Design the drone's granule hopper, 50,000 a year. It holds 50 kg of fertiliser, 0.85 kg/l or heavier, and must stand twice that load.

Coordinates are x aft, y sideways, z above ground, in mm.

- **Support:** three load cells, whose plates rise 10 degrees aft. Two have 32 x 14 plates, topped at (-122, ±158, 585), which must locate the hopper. The third has a flat 130 x 20 plate at (100, 0, 620), on a cross beam 22 wide that reaches 68 below it.
- **Frame:** its side beams leave ±146 between them. Above them you may go wider.
- **Front:** the frame's front casting stands at x = -275 between y = ±100, and reaches back to x = -244 at y = ±138. Above it, up to z = 602, the nose shell leaves a notch whose sides run in plan from (-293, ±92) to (-201, ±155).
- **Battery:** its front is at x = 138 and its underside at z = 384. The space below it is free.
- **Outlet:** a round neck, 128 outside, at x = 30, ending at z = 138. The spreader's three M5 knobs enter it at z = 171, at 30, 150 and 270 degrees from aft, counted toward +y.
- **Filling:** a snap-on lid fits a mouth of 318 x 236, centred at x = -52, with its rim at z = 838. The corners have a radius of 72. The lid has an 11 mm snap hole in the middle of each long side, at z = 824.
- **Sensor:** an empty-hopper sensor with an M12 stud goes low on the front slope.

50 kg at 0.85 kg/l needs 59 l; this shape holds about 66 l by estimate. A closed vessel of that size with two necks suits blow moulding, and HDPE resists fertiliser. The mould parts on the plane of symmetry, and the wall is nominally 3 mm.

Between the beams the body is 284 mm wide, 4 mm clear on each side. Above them it spreads to about 480 mm, and the shoulder this makes rests on the load cells. Grooves 4 mm deep take the two front plates and locate the hopper. The rear seat is flat. If it carries half of the doubled load, 490 N on 130 x 20 mm is 0.19 MPa. The front plates press harder: if the two carry two thirds of it, 327 N on each 32 x 14 mm is 0.73 MPa. HDPE bears that, but how far the 3 mm shoulder bends over them has to be tested with 100 kg.

A heel uses the space under the battery. The lower walls slope at 32 degrees or more toward the outlet. Narrow strips on the shoulders and beside the neck are much flatter, and how much fertiliser stays there has to be tested. Sunk panels, 6 mm deep, stiffen the large flat sides.

Two low cones on the mouth hold the lid. The necks are trimmed, and the knob and sensor holes drilled, after moulding.

The model, in FreeCAD:

```python
"""Hopper."""

import math
import FreeCAD as App
import Part
from FreeCAD import Vector

BOTH = (-1, 1)
UP = Vector(0, 0, 1)


def sin(angle):
    return math.sin(math.radians(angle))


def cos(angle):
    return math.cos(math.radians(angle))


def tan(angle):
    return math.tan(math.radians(angle))


def polar(radius, angle):
    return radius * cos(angle), radius * sin(angle)


FRAME_PITCH, FRAME_X, FRAME_Z = 10, -3, 554
FRAME = App.Placement(Vector(FRAME_X, 0, FRAME_Z), App.Rotation(Vector(0, 1, 0), -FRAME_PITCH))
BEAM_H = 70
CELL_U = -112
CELL_Y = 158
CELL_H = 16
CELL_PLATE = (32, 14)
CELL_SINK = 4
MIDDLE_TOP = BEAM_H / 2 - CELL_SINK
HOPPER_WALL, HOPPER_R, HOPPER_BLEND = 3, 14, 3
HOPPER_CHEEK, HOPPER_FLANK, HOPPER_SIDE = ((-262, 95, 700), 129, 0), ((-82, 240, 700), 81, 0), ((0, 142, 400), 90, 0)
HOPPER_SEAT = (tuple(FRAME.multVec(Vector(0, 0, MIDDLE_TOP + CELL_H))), 0, FRAME_PITCH - 90)
HOPPER_TOP = (HOPPER_CHEEK, HOPPER_SEAT, ((0, 0, 806), 90, 88.5), ((-263, 0, 700), 178, 0), HOPPER_FLANK, ((72, 216, 700), 42, 0), ((130, 0, 700), 2, 0),
              ((-262, 0, 764), 178, 45), ((129, 0, 772), 2, 35), ((-171, 168, 772), 129, 45), ((0, 227, 778), 81, 45),
              ((-185, 171, 569), 78, -50), ((-84, 240, 692), 70, -22), ((72, 216, 684), 50, -40))
HOPPER_BODY = (HOPPER_SIDE, ((0, 0, 640), 90, 88), ((-258, 0, 500), 178, 0), ((86, 0, 500), 2, 0), ((-254, 84, 500), 129, 0), ((44, 142, 500), 42, 0),
               ((-237, 0, 336), 177, -49), ((-258, 0, 385), 177, -23), ((0, 142, 232), 90, -55), ((0, 0, 184), 90, -88), ((-150, 142, 320), 135, -40))
HOPPER_RAMP = (((0, 96, 0), 90, 0), ((86, 0, 512), 2, 16), ((0, 0, 300), 178, 0), ((0, 0, 560), 90, 88), ((0, 0, 300), 90, -88))
HOPPER_HEEL = (((80, 122, 0), 84, 0), ((126, 0, 381), 3, 65), ((226, 0, 330), 2, -3), ((222, 0, 250), 3, -58), ((20, 0, 0), 178, 0), ((80, 122, 232), 84, -50), ((0, 0, 188), 90, -88))
CHEEK_DENT = [(-212, 745), (-120, 748), (-124, 678), (-180, 628), (-213, 626)]
SIDE_DENTS = [[(-146, 398), (-18, 388), (-16, 272), (-70, 272), (-148, 346)], [(-146, 500), (-18, 514), (-17, 426), (-146, 426)]]
GRIP_DENT, DENT = [(-62, 752), (52, 752), (52, 712), (-62, 712)], 6
MOUTH_X = -52
MOUTH = (318, 236)
MOUTH_R = 72
MOUTH_TOP = 838
LID_CATCH_Z = 824
OUTLET_X = 30
OUTLET_D = 128
FLOOR_Z = 138
KNOB_Z = 171
KNOB_ANGLES = (30, 150, 270)
SENSOR_AT = ((-237 + 118, 0, 336 - 118 * tan(41)), 180, -49)
SENSOR_FLAT = 1.5


def box(w, h, r=0, at=(0, 0)):
    """The corners of a rectangle."""
    return [(at[0] + a * w / 2, at[1] + b * h / 2, r) for a, b in ((-1, -1), (1, -1), (1, 1), (-1, 1))]


def outline(corners, inset, on, height):
    """A wire through corners (x, y) or (x, y, radius), drawn in by inset, at a height over a plane."""
    spots = [Vector(c[0], c[1], 0) for c in corners]
    hand = math.copysign(1, sum(a.cross(b).z for a, b in zip(spots, spots[1:] + spots[:1])))
    runs = []
    for k, corner in enumerate(corners):
        come = (spots[k] - spots[k - 1]).normalize()
        go = (spots[(k + 1) % len(spots)] - spots[k]).normalize()
        spot = spots[k] + Vector(0, 0, hand).cross(come + go) * (inset / (1 + come.dot(go)))
        if len(corner) > 2 and corner[2]:
            radius = max(corner[2] - inset * math.copysign(1, hand * come.cross(go).z), 0.3)
            half = math.degrees(come.getAngle(go)) / 2
            run = [spot - come * (radius * tan(half)),
                   spot + (go - come).normalize() * (radius * (1 / cos(half) - 1)),
                   spot + go * (radius * tan(half))]
        else:
            run = [spot]
        runs.append([on.multVec(Vector(p.x, p.y, height)) for p in run])
    edges = []
    for run, following in zip(runs, runs[1:] + runs[:1]):
        if len(run) > 1:
            edges.append(Part.Arc(*run).toShape())
        edges.append(Part.makeLine(run[-1], following[0]))
    return Part.Wire(edges)


def pad(corners, start, end, on=App.Placement(), inset=0):
    """Extrudes a sketch between two heights over a plane."""
    foot = Part.Face(outline(corners, inset, on, start))
    return foot.extrude(on.Rotation.multVec(UP) * (end - start))


def facet_plane(facet, side=1):
    """The plane of a facet or of its mirror image, with x running level along it."""
    (x, y, z), azimuth, elevation = facet
    azimuth *= side
    x_dir = Vector(-sin(azimuth), cos(azimuth), 0)
    z_dir = Vector(*polar(cos(elevation), azimuth), sin(elevation))
    return App.Placement(Vector(x, side * y, z), App.Rotation(x_dir, z_dir.cross(x_dir), z_dir, "ZXY"))


def faceted(facets, radius, wall=0):
    """The body within the facets and their mirror images, with all edges rounded; with wall, the room inside it."""
    body = Part.makeBox(700, 700, 1200, Vector(-350, -350, -200))
    for facet in facets:
        for side in BOTH if facet[1] % 180 else (1,):
            body = body.cut(pad(box(4000, 4000), -radius, 2000, facet_plane(facet, side)))
    return Part.Solid(body.Solids[0].makeOffsetShape(radius - wall, 1e-4, inter=True))


def valleys(part):
    """The edges in which two faces form an inside corner."""
    sides = {}
    for face in part.Faces:
        surface = face.Surface
        for edge in face.Edges:
            if edge.Degenerated:
                continue
            middle = edge.valueAt(edge.getParameterByLength(edge.Length / 2))
            normal = face.normalAt(*surface.parameter(middle))
            sides.setdefault(edge.hashCode(), (edge, []))[1].append(normal)
    found = []
    for edge, normals in sides.values():
        if len(normals) == 2:
            along = edge.tangentAt(edge.getParameterByLength(edge.Length / 2))
            if edge.Orientation == "Reversed":
                along = along * -1
            if normals[0].cross(normals[1]).dot(along) < -0.05:
                found.append(edge)
    return found


def dent(corners, on, depth, wall, slope):
    """A sunk panel with sloping sides; with wall, its back inside the shell."""
    inset = -wall / cos(slope) - tan(slope)
    rim = outline(corners, inset, on, 1)
    bottom = outline(corners, inset + (1 + depth + wall) * tan(slope), on, -depth - wall)
    return Part.makeLoft([rim, bottom], True, True)


def hopper_form(wall=0):
    """The blown shape with both necks untrimmed; with wall, the room inside it."""
    form = faceted(HOPPER_TOP, HOPPER_R, wall)
    for facets in (HOPPER_BODY, HOPPER_RAMP, HOPPER_HEEL):
        form = form.fuse(faceted(facets, HOPPER_R, wall)).removeSplitter()
    form = form.fuse(pad(box(*MOUTH, MOUTH_R, (MOUTH_X, 0)), 770, MOUTH_TOP + 60 + wall, inset=wall)).removeSplitter()
    form = form.makeFillet(HOPPER_BLEND + wall, valleys(form))

    neck, flare = OUTLET_D / 2 - wall, wall * tan(22.5)
    profile = [(0, FLOOR_Z - 60 - wall), (neck, FLOOR_Z - 60 - wall), (neck, 179 + flare), (neck + 22, 201 + flare), (neck + 22, 230), (0, 230)]
    points = [Vector(OUTLET_X + r, 0, z) for r, z in profile]
    outlet = Part.Face(Part.makePolygon(points + points[:1])).revolve(Vector(OUTLET_X, 0, 0), UP, 360)
    form = form.fuse(outlet)

    for side in BOTH:
        for facet, corners in [(HOPPER_CHEEK, CHEEK_DENT), (HOPPER_FLANK, GRIP_DENT), *((HOPPER_SIDE, d) for d in SIDE_DENTS)]:
            plane = facet_plane(facet, side)
            origin, normal = plane.Base, plane.Rotation.multVec(UP)
            spots = []
            for x, z in corners:
                y = origin.y - (normal.x * (x - origin.x) + normal.z * (z - origin.z)) / normal.y
                spots.append(plane.inverse().multVec(Vector(x, y, z)))
            form = form.cut(dent([(p.x, p.y, 14) for p in spots], plane, DENT, wall, 58))
        corners = box(100, CELL_PLATE[0] + 5.6, 5, (side * (CELL_Y - CELL_PLATE[1] / 2 - 2.8 + 50), CELL_U))
        groove = dent(corners, facet_plane(HOPPER_SEAT), CELL_SINK, wall, 30)  # locates the hopper on a load cell
        up = FRAME.Rotation.multVec(UP)
        top = max(groove.Faces, key=lambda f: f.CenterOfMass.dot(up))
        form = form.cut(groove.makeFillet(0.8 + wall, top.Edges))
    return form.cut(dent(box(300, 54), facet_plane(SENSOR_AT), SENSOR_FLAT, wall, 45))


# (at, along, d, depth)
KNOB_HOLES = [(Vector(OUTLET_X + OUTLET_D / 2 * cos(a), OUTLET_D / 2 * sin(a), KNOB_Z), Vector(*polar(-1, a), 0), 5.5, 6) for a in KNOB_ANGLES]
SENSOR_PLANE = facet_plane(SENSOR_AT)
HOPPER_HOLES = KNOB_HOLES + [(SENSOR_PLANE.multVec(Vector(0, 0, -SENSOR_FLAT)), SENSOR_PLANE.Rotation.multVec(Vector(0, 0, -1)), 12.5, 6)]


def lid_catches(wall=0):
    """Two low cones on the hopper's mouth, over which the lid snaps."""
    return [Part.makeCone(7.5 - wall / 3, 3.5 - wall / 3, 2.6, Vector(MOUTH_X, side * (MOUTH[1] / 2 - 1 - wall), LID_CATCH_Z), Vector(0, side, 0)) for side in BOTH]


outside, inside = hopper_form(), hopper_form(HOPPER_WALL)
hopper = outside
for catch in lid_catches():
    hopper = hopper.fuse(catch)
for room in [inside, *lid_catches(HOPPER_WALL)]:
    hopper = hopper.cut(room)
hopper = hopper.common(Part.makeBox(700, 700, MOUTH_TOP - FLOOR_Z - 0.3, Vector(-350, -350, FLOOR_Z + 0.3)))
for at, along, d, depth in HOPPER_HOLES:
    hopper = hopper.cut(Part.makeCylinder(d / 2, depth + 1, at - along, along))

result = hopper
Part.show(result)
```
